- Closes the hole where a servo's lead leaves its case, and keeps a tug on the lead away from the solder joints.
- Lead: a flat ribbon of three bonded wires, each 1.4 mm across, PVC insulated. The grommet may be bonded to it before assembly.
- Case wall: 1.3 mm thick, with a notch 6.4 mm wide at its open lower edge and 3.4 mm high. The notch's sides lean inward by 3° each. Over its lowest 1.1 mm the wall is only 1 mm thick, stepped back on the inside.
- A cover closes the notch from below. Its flat rim reaches 2 mm inward from the wall's outer face.
- The ribbon passes through the middle of the notch's height.
- Dust must not get in; damp air, 0 to 50 °C.
- 200,000 a year.

Rubber can seal the notch and hold the lead in one piece, so it is moulded in NBR.

The neck follows the notch, sides leaning by 3° as well, but is 0.2 mm larger on each side. With about 1.25 mm of rubber above and below the ribbon, closing the case squeezes it by a sixth. Matching the lean keeps that squeeze even.

A 1 mm flange on each side of the wall takes pull and push. The outer one overlaps the notch all round. The inner one ends level with the notch's open edge, because the cover's rim reaches inward just below it.

The slot for the ribbon is 4.1 × 1.3 mm, 0.1 mm under the lead's size. Two beads above and two below stand 0.15 mm into it and bite the insulation, backing up the bond. A short tapered sleeve outside eases the lead's bend at the wall.

The mould parts along the lead, and a slide forms the slot.

CAD program (CadQuery, mm):

```python
"""Grommet. Strain relief, bonded to the ribbon, along X from the outer face of the end wall."""

import cadquery as cq

WALL = 1.3
SHUT_OFF = 3  # lean of the notch's sides, which the neck follows
SLIP = 0.1
WIRE_D = 1.4
NOTCH_W, NOTCH_H = 6.4, 3.4  # the notch is widest at its mouth
SQUEEZE, GRIP = 0.2, 0.1  # the case squeezes each side of the grommet's neck by a sixth, and its slot grips the ribbon
BEAD_H, BEAD_R, BEAD_PITCH = 0.15, 0.3, 0.8  # beads in the slot, which bite into the insulation
FLANGE_RIM, FLANGE_T, SLEEVE_L, SLEEVE_R, SLEEVE_TAPER = 0.9, 1, 1.2, 1.2, 12


def rounded_rect(width, height, radius):
    return cq.Sketch().rect(width, height).vertices().fillet(radius)


neck = WALL + SLIP
grommet = (
    cq.Workplane("YZ")
    .placeSketch(cq.Sketch().trapezoid(NOTCH_W + 2 * SQUEEZE, NOTCH_H + 2 * SQUEEZE, 90 - SHUT_OFF))
    .extrude(-neck)
)
outer_flange = (
    cq.Workplane("YZ")
    .placeSketch(rounded_rect(NOTCH_W + 2 * FLANGE_RIM, NOTCH_H + 2 * FLANGE_RIM, FLANGE_RIM))
    .extrude(FLANGE_T)
)
inner_flange = (
    cq.Workplane("YZ", origin=(-neck, 0, FLANGE_RIM / 2))
    .placeSketch(rounded_rect(NOTCH_W + 2 * FLANGE_RIM, NOTCH_H + FLANGE_RIM, FLANGE_RIM / 2))
    .extrude(-FLANGE_T)
)
sleeve = (
    cq.Workplane("YZ", origin=(FLANGE_T, 0, 0))
    .placeSketch(rounded_rect(NOTCH_W, NOTCH_H + FLANGE_RIM / 2, SLEEVE_R))
    .extrude(SLEEVE_L, taper=SLEEVE_TAPER)
)
slot = cq.Workplane("YZ").slot2D(3 * WIRE_D - GRIP, WIRE_D - GRIP).extrude(NOTCH_W, both=True)
beads = (
    cq.Workplane("XZ", origin=(-neck / 2, 0, 0))
    .rarray(BEAD_PITCH, WIRE_D - GRIP + 2 * (BEAD_R - BEAD_H), 2, 2)
    .circle(BEAD_R)
    .extrude(3 * WIRE_D / 2, both=True)
)

result = grommet.union(outer_flange).union(inner_flange).union(sleeve).cut(slot).union(beads)
```
